A beam with two castors rocks under the nose of a tow tractor, 3° each way, all day. Design the pin that it rocks on. Lengths count from the outer face of the rear lug.

- Two steel lugs, 8 mm thick and reamed to 20 mm, hold the pin. Their inner faces are 87 mm apart.
- Between them the beam's block turns on two bronze bushes of 20 mm bore and 20 mm length, close to the lugs.
- The pin carries up to 1,800 N across its axis. The castors trail by 28 mm, so this load acts 28 mm behind the middle between the lugs, or as far ahead of it in reverse.
- A keeper plate, 3 mm thick, lies on the rear lug's outer face. Its edge passes 7.1 mm from the pin's axis, and must stop the pin from turning and from sliding out.
- The pin must come out for service. Twenty a year.

The pin stands still in the lugs and the bushes turn on it, so it needs a smooth surface and a close, removable fit. It is turned to 19.95 mm for the 20 mm bores.

The lugs' middles are 95 mm apart, so with the load 28 mm off the middle the nearer lug takes 1,800 × 75.5 / 95 = 1,430 N, about 14.5 mm from the middle of its bush. That is 21 N·m, or 27 MPa in the pin. 42CrMo4 as sold is far stronger than that, and gives the bronze a hard, even partner without heat treatment.

The length is 113 mm: 103 over the lugs, 1 mm proud in front and 9 mm behind. In the rear end a slot 3.2 mm wide is milled, with its floor 7 mm from the axis. It takes the keeper with 0.2 mm of play, and its flat floor stops rotation. The slot lies outside the lug, where the pin isn't bent. Both ends have 1 mm chamfers for entry.

The part in FreeCAD (millimetres):

```python
"""Pivot pin. Origin in its front end, z toward the rear; the rear lug's outer face lies at z = 104."""

import FreeCAD as App
import Part
from FreeCAD import Vector

PLATE, BRACKET = 8, 3
PIVOT_D = 20
PIVOT_BLOCK = (65, 80, 45)
PIVOT_FLANGE = 3
LUG_GAP = PIVOT_BLOCK[1] / 2 + PIVOT_FLANGE + 0.5  # middle to the inner face of a lug
PIVOT_L, KEEPER_SLOT, KEEPER_BITE = 2 * (LUG_GAP + PLATE) + 10, BRACKET + 0.2, 3
PIVOT_PIN_D, KEEPER_Z = PIVOT_D - 0.05, 2 * (LUG_GAP + PLATE) + 1

pin = Part.makeCylinder(PIVOT_PIN_D / 2, PIVOT_L)
pin = pin.makeChamfer(1, [e for e in pin.Edges if isinstance(e.Curve, Part.Circle)])

# slot for the keeper, as DIN 15058
slot = Part.makeBox(PIVOT_D, PIVOT_D, KEEPER_SLOT,
                    Vector(-PIVOT_D / 2, PIVOT_D / 2 - KEEPER_BITE, KEEPER_Z))
pin = pin.cut(slot)

result = pin
Part.show(result)
```
